A toy kitten's paw turns about a cross axis to become a quarter of an ambulance; this is its outer half, needed 200,000 times a year. Measure from the pivot, at the inner face of the cover that closes it. The cover is 2 mm thick, carries a hollow journal of 13/9.4 mm on its far side and a 9.2 mm socket reaching 5 mm out, and takes a 2.9 mm screw there; 2.2 mm screws come 17.5 mm back and 8.3 mm up, and 14.5 mm back and 38 mm down. A wheel 34 mm across turns 10.7 mm back and 22 mm down, its rear face 5.1 mm out, on a 6.2 mm stub axle kept by an 8 mm washer. A 14 x 10.4 mm lamp and a 4.2 mm indicator look out at the toe, 30° forward of straight down. The upper rear corner must stay within 28 mm of the pivot, and the paw within 12.1 mm outward. A child pulls the foot sideways, 50 mm down, with 90 N.

The sideways pull puts 90 x 0.05 = 4.5 N m on the pivot, a lot for one boss in a thin shell. So the screw's 6 mm boss is ringed by a sleeve of 10/12 mm, with six 1 mm ribs. They stand on the cover in line with the journal's wall, so the load passes as pressure and spreads into the side walls, the wheel arch and the upper screw's boss.

ABS suits the screws and the visible surface, and injection moulding forms the skin, bosses and bearing together. The skin is 1.6 mm, thickened to 2.2 mm behind the wheel.

The wheel's bearing is a 6.45 mm bore, 3.7 mm long, in a 10.4 mm boss, with a recess behind it for the washer. The arch leaves 0.7 mm round the tyre and is open at the rear edge, where the wheel must touch the floor. The upper corner is cut to a 28 mm radius inside the shell's outline. Rims that a hand touches are rounded by 0.8 mm.

The part in CadQuery (millimetres):

```python
"""Paw shell A.

The origin lies on the floor in the middle of the standing kitten, with x outward, y to the rear and z up.
The pivot, at the inner face of the cover, is at (33.4, -28.5, 50).
"""

import math
import cadquery as cq

DRAFT = 0.6
SHUT_OFF = 3  # lean of the edges along which the halves of a mould meet
WALL = 1.6
SMALL_LENGTH = 8
SMALL_PILOT = 1.75
SMALL_BOSS = 4.6
LARGE_LENGTH = 12
LARGE_PILOT = 2.3
LARGE_BOSS = 6
FLANGE_D = 8
SCREW_FLOOR = 2  # under the head of a large screw
PIVOT_Y = 28.5
PIVOT_Z = 50
AXLE_Y, AXLE_Z = 17.8, 28
PAW_IN, PAW_OUT, SEAM_X = 33.4, 45.5, 26
PAW_FRONT, SILL_Y, PAW_TOP, PAW_BOTTOM = -43.7, -4, 65.9, 1.8
PAW_EDGE, PAW_TOP_EDGE, PAW_TOE, RIM_EDGE = 11, 4.8, 15, 0.8
CORNER_SWEEP = PIVOT_Y - 0.5  # radius of the upper corner about the pivot
BAR_TOP = 22.5
BAR_FILLET = 7
BUMPER_X, BUMPER_Y, BUMPER_EDGE = 43.5, -23.5, 3.5
WELL_RADIUS, WELL_MOUTH, WELL_FLOOR = 17.8, 13, 37.9
WELL_FLOOR_T = 2.2
PAW_SCREW, BAR_SCREW = (-11, 58.3), (-14, 12)
COVER_WALL = 2  # the cover's inner face and the bar's top bear the toy
PAW_BOSS_X, BAR_BOSS_X, WELL_D, WELL_T = 36.9, 26.5, 4.8, 1.3  # bosses' ends and the screws' wells
SOCKET_D, SOCKET_DEEP, BOSS_RIBS, BOSS_RIB = 9.2, 3, 6, 1  # the cover's socket round the shell's pivot boss, and that boss's ribs
SLEEVE_BORE = SOCKET_D + 0.8  # the shell's sleeve round that socket, in line with the journal's wall
LAMP_AT = (34.4, -30.8, 1.3)
LAMP_WIDE = 14
LAMP_DEEP = 10.4
LAMP_TILT = 30
PIP_AT = (38.2, -40.7, 9.3)
PIP_D = 4.2
AXLE_D = 6.2
AXLE_PLAY = 0.25
BEARING_D, BEARING_FROM, BEARING_X = 10.4, 36.7, 40.4
X = cq.Vector(1, 0, 0)


def tan(degrees):
    return math.tan(math.radians(degrees))


def polar(radius, degrees):
    return (radius * math.cos(math.radians(degrees)), radius * math.sin(math.radians(degrees)))


def peg(at, way, d, length, angle=DRAFT):
    """A round boss that is d across at its start and narrows along way."""
    at = cq.Vector(at)
    if angle:
        solid = cq.Solid.makeCone(d / 2, d / 2 - length * tan(angle), length, at, way)
    else:
        solid = cq.Solid.makeCylinder(d / 2, length, at, way)
    return cq.Workplane(obj=solid)


def lead_in(at, way, d, size=0.3):
    """A chamfer at the mouth of a bore."""
    return peg(at, way, d + 2 * size, 2 * size, 45)


def pilot(at, way, d, depth):
    """The cored hole of a thread-forming screw."""
    mouth = d + depth * tan(DRAFT)
    return peg(at, way, mouth, depth).union(lead_in(at, way, mouth, 0.25))


def paw_side(inset=0):
    """The rounded side of a paw, from the seam outward."""
    front, bottom, top = PAW_FRONT + inset, PAW_BOTTOM + inset, PAW_TOP - inset
    toe = PAW_TOE - inset
    side = (
        cq.Workplane("YZ", origin=(SEAM_X - 2, 0, 0))
        .moveTo(0, bottom)
        .lineTo(0, top)
        .lineTo(front, top)
        .lineTo(front, bottom + toe)
        .tangentArcPoint((front + toe, bottom), relative=False)
        .close()
        .extrude(PAW_OUT - inset - SEAM_X + 2, taper=DRAFT)
    )
    side = (
        side.faces(">X")
        .edges()
        .filter(lambda e: e.Center().y < SILL_Y and e.Center().z < PAW_TOP - 5)
        .fillet(PAW_EDGE - inset)
    )
    return (
        side.faces(">Z")
        .edges()
        .filter(lambda e: e.Center().y < SILL_Y and e.Center().x > SEAM_X - 1)
        .fillet(PAW_TOP_EDGE - inset)
    )


def wheel_well(inset=0):
    """The room for the wheel, drawn at its wide outer end."""
    depth = 12
    spread = depth * tan(DRAFT)
    floor = WELL_FLOOR - (inset + WELL_FLOOR_T - WALL if inset else 0)
    radius = WELL_RADIUS + inset - 0.1 + spread
    half = WELL_MOUTH + inset + spread
    corner = 2 - spread
    # The corner's arc touches the mouth's edge at x = along and the circle at (u, v)
    along = math.sqrt((radius + corner) ** 2 - (half + corner) ** 2)
    u = along * radius / (radius + corner)
    v = (half + corner) * radius / (radius + corner)
    plane = cq.Plane(origin=(floor + depth, -AXLE_Y, AXLE_Z), xDir=(0, 1, 0), normal=(-1, 0, 0))
    return (
        cq.Workplane(plane)
        .moveTo(2 * AXLE_Y, -half)
        .lineTo(2 * AXLE_Y, half)
        .lineTo(along, half)
        .tangentArcPoint((u, v), relative=False)
        .threePointArc((-radius, 0), (u, -v))
        .tangentArcPoint((along, -half), relative=False)
        .close()
        .extrude(depth, taper=DRAFT)
    )


def paw_skin(inset=0):
    """The side with its bumper and wheel well."""
    bumper = (
        cq.Workplane("YZ", origin=(SEAM_X - 2, 0, 0))
        .moveTo((BUMPER_Y + inset) / 2, (inset + 9) / 2)
        .rect(-BUMPER_Y - inset, 9 - inset)
        .extrude(BUMPER_X - inset - SEAM_X + 2, taper=DRAFT)
    )
    bumper = (
        bumper.edges()
        .filter(lambda e: e.Center().x > SEAM_X and e.Center().y < -1 and e.Center().z < 8)
        .fillet(BUMPER_EDGE - inset)
    )
    return paw_side(inset).union(bumper).cut(wheel_well(inset))


def paw_space():
    """What the head and the other paws leave to a paw: an L, cut off at the sill and the seam."""
    start, end = SEAM_X + 0.1, PAW_OUT + 3
    space = (
        cq.Workplane("XY", origin=(0, 0, -15))
        .polyline([
            (start, -65),
            (end, -65),
            (end, SILL_Y + (end - PAW_OUT) * tan(SHUT_OFF)),
            (start, SILL_Y - (PAW_OUT - start) * tan(SHUT_OFF)),
        ])
        .close()
        .extrude(100)
    )
    corner = (PAW_IN, BAR_TOP + (PAW_IN - SEAM_X) * tan(DRAFT))
    opening = (
        cq.Workplane("XZ")
        .polyline([(0, BAR_TOP - SEAM_X * tan(DRAFT)), corner, (corner[0], 90), (0, 90)])
        .close()
        .extrude(70)
        .edges(cq.selectors.NearestToPointSelector((corner[0], -35, corner[1])))
        .fillet(BAR_FILLET)
    )
    return space.cut(opening)


LAMP_WAY = cq.Vector(0, -polar(1, LAMP_TILT)[1], -polar(1, LAMP_TILT)[0])  # outward


def lamp_column(grow=0, along=5, length=13):
    inner = along - length
    size = 2 * (grow - inner * tan(DRAFT))
    plane = cq.Plane(origin=cq.Vector(LAMP_AT) + LAMP_WAY * inner, xDir=X, normal=LAMP_WAY)
    return cq.Workplane(plane).slot2D(LAMP_WIDE + size, LAMP_DEEP + size).extrude(length, taper=DRAFT)


def pip_column(grow=0, along=3, length=9):
    return peg(cq.Vector(PIP_AT) + LAMP_WAY * along, LAMP_WAY * -1, PIP_D + 2 * (grow - along * tan(DRAFT)), length, -DRAFT)


def make_ribs():
    # A sleeve and a star of ribs stand on the cover, and lead the pivot's load into the walls, the wheel's arch and the upper screw's boss
    reach = (PAW_SCREW[0] + PIVOT_Y, PAW_SCREW[1] - PIVOT_Z)
    angle = math.degrees(math.atan2(reach[1], reach[0]))
    seat = (PAW_IN + COVER_WALL, -PIVOT_Y, PIVOT_Z)
    height = PAW_OUT - seat[0]
    spread = height * tan(DRAFT)
    ribs = peg(seat, X, SLEEVE_BORE + 2 * BOSS_RIB, height, -DRAFT).cut(peg(seat, X, SLEEVE_BORE, height))
    for k in range(BOSS_RIBS // 2):
        way = polar(1, angle + 360 / BOSS_RIBS * k)
        plane = cq.Plane(origin=(PAW_OUT, -PIVOT_Y, PIVOT_Z), xDir=(0, way[0], way[1]), normal=(-1, 0, 0))
        ribs = ribs.union(
            cq.Workplane(plane)
            .rect(2 * (math.hypot(*reach) + spread), BOSS_RIB + 2 * spread)
            .extrude(height, taper=DRAFT)
        )
    ribs = ribs.intersect(paw_skin(WALL / 2))
    # Room for the cover's socket and for the well of the upper screw
    ribs = ribs.cut(peg(seat, X, SLEEVE_BORE, SOCKET_DEEP + 0.3))
    return ribs.cut(peg((seat[0], *PAW_SCREW), X, WELL_D + 2 * WELL_T + 0.6, PAW_BOSS_X + 0.3 - seat[0]))


def on_rim(e):
    c = e.Center()
    return SEAM_X + 0.2 < c.x < PAW_IN + 0.1 and c.z > BAR_TOP - 1 and (c.y < PAW_FRONT + 4 or c.z > PAW_TOP - 2)


def on_sill(e):
    c = e.Center()
    return c.y > SILL_Y - 1 and abs(c.z - AXLE_Z) > WELL_MOUTH + 0.5 and (c.x > PAW_IN + 1 or c.z < 1)


def on_arch(e):
    return all(
        v.X > WELL_FLOOR + 1
        and math.hypot(v.Y + AXLE_Y, v.Z - AXLE_Z) < WELL_RADIUS + (0.3 if v.Y < -AXLE_Y else 1.3)
        for v in e.Vertices()
    )


def make_paw_shell_a():
    """Front left and, turned half round, rear right."""
    shell = paw_skin().intersect(paw_space())
    # The edges along the inner face, the sill and the wheel's arch are rounded
    edges = shell.edges().vals()
    rim = [e for e in edges if on_rim(e)]
    sill = [e for e in edges if on_sill(e) and not on_rim(e)]
    arch = [e for e in edges if on_arch(e) and not on_sill(e)]
    shell = shell.newObject(rim + sill + arch).fillet(RIM_EDGE)
    shell = shell.cut(paw_skin(WALL))
    sweep = (
        cq.Workplane("YZ", origin=(PAW_IN - 1, -PIVOT_Y, PIVOT_Z))
        .moveTo(*polar(CORNER_SWEEP, 20))
        .lineTo(*polar(CORNER_SWEEP + 3, 20))
        .threePointArc(polar(CORNER_SWEEP + 3, 32.5), polar(CORNER_SWEEP + 3, 45))
        .lineTo(*polar(CORNER_SWEEP, 45))
        .threePointArc(polar(CORNER_SWEEP, 32.5), polar(CORNER_SWEEP, 20))
        .close()
        .extrude(14)
    )
    shell = shell.cut(sweep).cut(lamp_column(0.1)).cut(pip_column(0.1))
    # Screw bosses and the wheel's bearing
    pivot = (PAW_IN + COVER_WALL, -PIVOT_Y, PIVOT_Z)
    paw_boss = (PAW_BOSS_X, *PAW_SCREW)
    bar_boss = (BAR_BOSS_X, *BAR_SCREW)
    bearing = (BEARING_X, -AXLE_Y, AXLE_Z)
    return (
        shell.union(make_ribs())
        .union(peg(pivot, X, LARGE_BOSS, PAW_OUT - 1 - PAW_IN - COVER_WALL, -DRAFT))
        .cut(pilot(pivot, X, LARGE_PILOT, LARGE_LENGTH - SCREW_FLOOR - COVER_WALL + 0.6))
        .union(peg(paw_boss, X, SMALL_BOSS, PAW_OUT - 1 - PAW_BOSS_X, -DRAFT))
        .cut(pilot(paw_boss, X, SMALL_PILOT, SMALL_LENGTH - WELL_T + 0.6))
        .union(peg(bar_boss, X, SMALL_BOSS, WELL_FLOOR - 1 - BAR_BOSS_X, -DRAFT))
        .cut(pilot(bar_boss, X, SMALL_PILOT, WELL_FLOOR - WELL_FLOOR_T - BAR_BOSS_X))
        .union(peg((WELL_FLOOR, -AXLE_Y, AXLE_Z), X, BEARING_D, BEARING_X - WELL_FLOOR))
        .cut(peg(bearing, X * -1, AXLE_D + AXLE_PLAY, BEARING_X - BEARING_FROM))
        .cut(lead_in(bearing, X * -1, AXLE_D + AXLE_PLAY))
        .cut(peg((BEARING_FROM, -AXLE_Y, AXLE_Z), X * -1, FLANGE_D + 0.6, WELL_FLOOR_T, 0))
    )


result = make_paw_shell_a()
```
